A solar panel at up to 82 °C lies just above the plastic lid of a boat's sealed equipment room. The room should stay near 43 °C, and no more than 8 W may come down through the lid. Design the layer under the lid that sees to this.

Start from the lid's underside and the middle of the opening. The layer hangs in an opening that narrows to 250 × 524 mm with 9 mm corners, and it must go in and out with the lid. Equipment begins 12 mm down. The lid has a 6 mm breathing hole on its centreline, 215 mm forward of the middle, which must stay open.

The air inside may be damp when the room is closed, and the layer must not soak it up. It carries no load. One for each of 50 boats a year.

With 39 K across it, the layer may pass 8 / 39 = 0.2 W/K. Room allows 12 mm, and I use 10 so that it hangs clear of the equipment.

Foam alone would not do. At about 0.035 W/m K over 0.126 m², 10 mm passes 0.44 W/K. The air above and below the lid resists too, and a shiny aluminised film on the lower face radiates little heat down. Together I estimate 0.18 W/K, or 7 W, which is still to be tested in the sun.

The foam is closed-cell, so it takes up no damp.

The mat is 244 × 518 mm with 6 mm corners. That leaves 3 mm all round, and it drops in with the lid without rubbing. A 12 mm hole round the 6 mm breathing hole keeps the vent open even if the mat is stuck on a little out of place.

It is cut from film-faced sheet on the laser, film down, with no tool to pay for.

The model, in FreeCAD:

```python
"""Lid insulation. Keeps the panel's heat out of the well, the equipment room: closed-cell foam, faced below with aluminised film.

z is up from the mat's lower face, so the lid's underside is at z = 10. Forward is -y, and the middle of the opening is at y = 15.
"""

import FreeCAD as App
import Part
from FreeCAD import Vector

WELL = (256, 530)
WELL_Y = 15
WELL_R = 12
INSULATION_OUT, INSULATION_T = -6, 10
BREATHER_Y = -200
BREATHER_HOLE = 6


def bore(shape, places, d, z0, z1):
    """Round holes along Z in the given shape."""
    for x, y in places:
        shape = shape.cut(Part.makeCylinder(d / 2, abs(z1 - z0), Vector(x, y, min(z0, z1))))
    return shape


def well_plan(z, out=0):
    x1 = WELL[0] / 2 + out
    x0 = -x1
    y0 = WELL_Y - WELL[1] / 2 - out
    y1 = WELL_Y + WELL[1] / 2 + out
    r = WELL_R + out
    up = Vector(0, 0, 1)
    return Part.Face(Part.Wire([
        Part.makeLine(Vector(x0 + r, y0, z), Vector(x1 - r, y0, z)),
        Part.makeCircle(r, Vector(x1 - r, y0 + r, z), up, 270, 360),
        Part.makeLine(Vector(x1, y0 + r, z), Vector(x1, y1 - r, z)),
        Part.makeCircle(r, Vector(x1 - r, y1 - r, z), up, 0, 90),
        Part.makeLine(Vector(x1 - r, y1, z), Vector(x0 + r, y1, z)),
        Part.makeCircle(r, Vector(x0 + r, y1 - r, z), up, 90, 180),
        Part.makeLine(Vector(x0, y1 - r, z), Vector(x0, y0 + r, z)),
        Part.makeCircle(r, Vector(x0 + r, y0 + r, z), up, 180, 270),
    ]))


mat = well_plan(0, INSULATION_OUT).extrude(Vector(0, 0, INSULATION_T))
mat = bore(mat, [(0, BREATHER_Y)], 2 * BREATHER_HOLE, 0, INSULATION_T)

result = mat
Part.show(result)
```
